This plate backs one side of a folding knife's handle. It carries the side's outer pieces and takes the bending from the back springs. Datum: handle centre, x along it, y toward the back.

- Outline, at x = −40.2, −20.1, 0, 20.1, 40.2: back at 6.0, 7.4, 7.6, 6.0, 5.2; front at −6.2, −4.6, −6.1, −6.3, −6.0. The ends are 12 mm arcs reaching x = ±46.1.
- Pivots, 2.3 mm: (39.2, −1) and (−39.7, −0.4). Centre pin, 2 mm: (−1.5, 4.3).
- Cover rivets, 1.6 mm: (−26.6, 0.9) and (27.7, −0.6).
- Bolster posts, 1.75 mm: (35.6, 2.2), (35.6, −3), (−35.6, 3.4), (−35.6, −2.6).
- The moulded cover has a gate stub up to 0.5 mm high at (−8, 1.4).

Blades and springs slide on the inner face, so nothing may stand above it. The springs load the head pivot with up to 145 N. We need 60,000 a year.

Oiled steel rubs on this plate, and it must take staked and spun fastenings, so I choose C260 brass. At 0.76 mm the stub stands free within its thickness. The bending is worst at the centre pin: 145 N × 40.7 mm over 0.76 × 13.6² / 6 is about 250 MPa, below the 330 MPa yield of this strip, though the pin's hole raises it locally.

The plate is pierced, coined and blanked. Rivet holes are 1.7 mm and post holes 1.8 mm. Each has a 90° countersink 0.45 mm deep on the inside, so the spread metal does not stand above the sliding face, and 0.31 mm of straight land remains under it. The pivot holes are 2.4 mm and the centre hole 2.1 mm. The stub gets a 2.6 mm hole. It lies almost midway between back and front, where bending stress is near zero, so it costs little strength.

The part in FreeCAD (millimetres):

```python
"""Far liner."""

import FreeCAD as App
import Part
from FreeCAD import Vector

STEP = 6.7
BACK = (5.1, 6.0, 6.6, 7.1, 7.4, 7.6, 7.7, 7.6, 7.3, 6.7, 6.0, 5.5, 5.2, 5.2, 5.2)
FRONT = (-7.0, -6.2, -5.4, -4.8, -4.6, -4.8, -5.2, -6.1, -6.6, -6.5, -6.3, -6.1, -6.0, -6.0, -6.1)
STATIONS = [STEP * (i - len(BACK) // 2) for i in range(len(BACK))]
LENGTH, END_R, END_Y, CORNER_R = 92.2, 12, -0.6, 0.6
LINER_T = 0.76
HEAD = (39.2, -1)
CAP = (-39.7, -0.4)
PIVOT_HOLE = 2.4
CENTRE = (-1.5, 4.3)
PIN_HOLE = 2.1
RIVETS = ((-26.6, 0.9), (27.7, -0.6))
RIVET_HOLE = 1.7
POSTS = {1: ((35.6, 2.2), (35.6, -3)), -1: ((-35.6, 3.4), (-35.6, -2.6))}  # two posts set each bolster square on its liner
POST_HOLE = 1.8
SINK = 0.45  # countersinks inside the liners for rivet tails and posts
GATE, GATE_HOLE = (-8, 1.4), 2.6  # a cover's gate vestige stands in this hole, on the neutral axis of the liner, which the springs bend


def end_centre(end):
    return Vector(LENGTH / 2 - END_R, END_Y, 0) * end


def corner(spline, side, end):
    """The round between a long edge and an end: its spline parameter, its arc and its point on the end."""
    centre = end_centre(end)
    first, last = spline.FirstParameter, spline.LastParameter
    inner = first + (0.5 + 0.36 * end) * (last - first)
    outer = last if end > 0 else first
    for _ in range(40):
        u = (inner + outer) / 2
        on_spline, along = spline.valueAt(u), spline.tangentAt(u)
        middle = on_spline + Vector(along.y, -along.x, 0) * (side * CORNER_R)
        if (middle - centre).Length < END_R - CORNER_R:
            inner = u
        else:
            outer = u
    on_end = centre + (middle - centre).normalize() * END_R
    outward = ((on_spline - middle) + (on_end - middle)).normalize()
    arc = Part.Arc(on_spline, middle + outward * CORNER_R, on_end).toShape()
    return u, arc, on_end


def handle_outline():
    edges, ends = [], {1: [], -1: []}
    for side, heights in ((-1, FRONT), (1, BACK)):
        curve = Part.BSplineCurve()
        curve.interpolate([Vector(x, y, 0) for x, y in zip(STATIONS, heights)])
        spline = curve.toShape()
        u0, left_arc, left = corner(spline, side, -1)
        u1, right_arc, right = corner(spline, side, 1)
        edges += [left_arc, curve.toShape(u0, u1), right_arc]
        ends[-1].append(left)
        ends[1].append(right)
    for end, (front, back) in ends.items():
        tip = end_centre(end) + Vector(end * END_R, 0, 0)
        edges.append(Part.Arc(front, tip, back).toShape())
    return Part.Wire(Part.sortEdges(edges)[0])


def drill(plate, places, d):
    for x, y in places:
        plate = plate.cut(Part.makeCylinder(d / 2, LINER_T + 2, Vector(x, y, -1)))
    return plate


def pinned_plate(outline):
    plate = Part.Face(outline).extrude(Vector(0, 0, LINER_T))
    plate = drill(plate, [HEAD, CAP], PIVOT_HOLE)
    return drill(plate, [CENTRE], PIN_HOLE)


liner = pinned_plate(handle_outline())
for places, d in ((RIVETS, RIVET_HOLE), (POSTS[1] + POSTS[-1], POST_HOLE)):
    liner = drill(liner, places, d)
    for x, y in places:
        liner = liner.cut(Part.makeCone(d / 2, d / 2 + SINK, SINK, Vector(x, y, LINER_T - SINK)))

result = drill(liner, [GATE], GATE_HOLE)
Part.show(result)
```
